Two upright rods, 194 mm apart, hang a gripper below a moving slide, above open food packaging. Measured down from the slide's underside, where an M10 screw comes through from above, two clamps with 25 mm bores and 60 mm high grip each rod at 203 and 368 mm. The gripper's crossbar, 25 mm thick with a 24.5 mm hole, lies between 535 and 560 mm. Its height and tilt must be adjustable by 5 mm either way and then stay put. In a quick stop each rod feels 270 N sideways, acting 775 mm down. 80 rods a year.

The crossbar has to move and lock, so the rod's lower end is an M24 x 1.5 stud with a thin nut above and below the bar. The fine pitch makes levelling easy. The stud is 109 mm long: the bar's 25 mm, and on each side 20 mm for a pair of spherical washers, 12 mm of nut and 10 mm of room, which covers the 5 mm of travel and the thread's run-out.

The washers are there for the tilt. With one end of the bar 5 mm up and the other 5 mm down it leans by 3 degrees, and flat nuts alone would bear on one edge of the leaning bar and could work loose. So each nut gets a pair of spherical washers against the bar. The bar's 24.5 mm hole would jam on the stud at about 1.1 degrees, which is less than 4 mm between the rods. The bar's designer is therefore asked to bore it to 26 mm, which leaves about 0.7 mm of play at 3 degrees. On such washers the bar could rock about the line through both rods, and only friction holds it: a quick stop turns it there with 270 N x 228 mm, or 62 N m at each rod. So the nuts must be tightened with 100 N m. That clamps the bar with about 20 kN, and with a friction of 0.1 at a radius of about 30 mm the two pairs on a rod hold 120 N m.

The weakest place is the thread just under the upper nut, about 520 mm down, with a core of 22.2 mm. There the pull of the tightened nuts gives 52 MPa, and 270 N x 255 mm is 69 N m, or 64 MPa: together 116 MPa, a little over half of what 304 yields at. The relief groove above the thread, 21.6 mm across and about 495 mm down, is free of that pull. There 270 N x 280 mm is 76 N m, or 76 MPa.

Above the stud the rod is ground to 24.96 mm, which slides into the clamps by hand. The top has an M10 thread 28 mm deep, and the whole rod is 602 mm long.

It is turned from bright stainless bar, because paint would chip off in the clamps and fall on the preforms.

The model, in CadQuery:

```python
"""Hanger rod, standing on its lower end at z = 0; the slide's underside is at z = 602."""

import cadquery as cq

LEAD = 0.5
height = 2300
post = 80
top_z = height - post
rail25_total = 40
slide_bed_t = 25
slide_land = 3
bed_shim = (9, 24, 3)
slide_land_z = top_z - bed_shim[2] - slide_bed_t
slide_bed_z = slide_land_z + slide_land
slide_t = 20
slide_top = slide_bed_z - rail25_total
slide_z = slide_top - slide_t
rod_d = 25
rod_play = 0.04
yoke_z, yoke_t = 1575, 25
rod_stud, rod_spare = 24, 42  # on each side of the crossbar, room for a pair of spherical washers, a fine-pitch nut and 5 of travel

rod_end, rod_stud_l = yoke_z - rod_spare, yoke_t + 2 * rod_spare
rod_l, rod_thread, rod_relief = slide_z - rod_end, 28, (10.8, 4)

r, (neck, wide) = (rod_d - rod_play) / 2, rod_relief
rod = (
    cq.Workplane("XZ")
    .polyline([
        (0, 0),
        (neck, 0),
        (rod_stud / 2, 1.5),
        (rod_stud / 2, rod_stud_l - wide),
        (neck, rod_stud_l - wide),
        (neck, rod_stud_l),
        (rod_stud / 2, rod_stud_l),
        (r, rod_stud_l + LEAD),
        (r, rod_l - 1),
        (r - 1, rod_l),
        (0, rod_l),
    ])
    .close()
    .revolve(360, (0, 0), (0, 1))
    .faces(">Z")
    .workplane(origin=(0, 0, rod_l))
    .hole(10, rod_thread)
)

result = rod
```
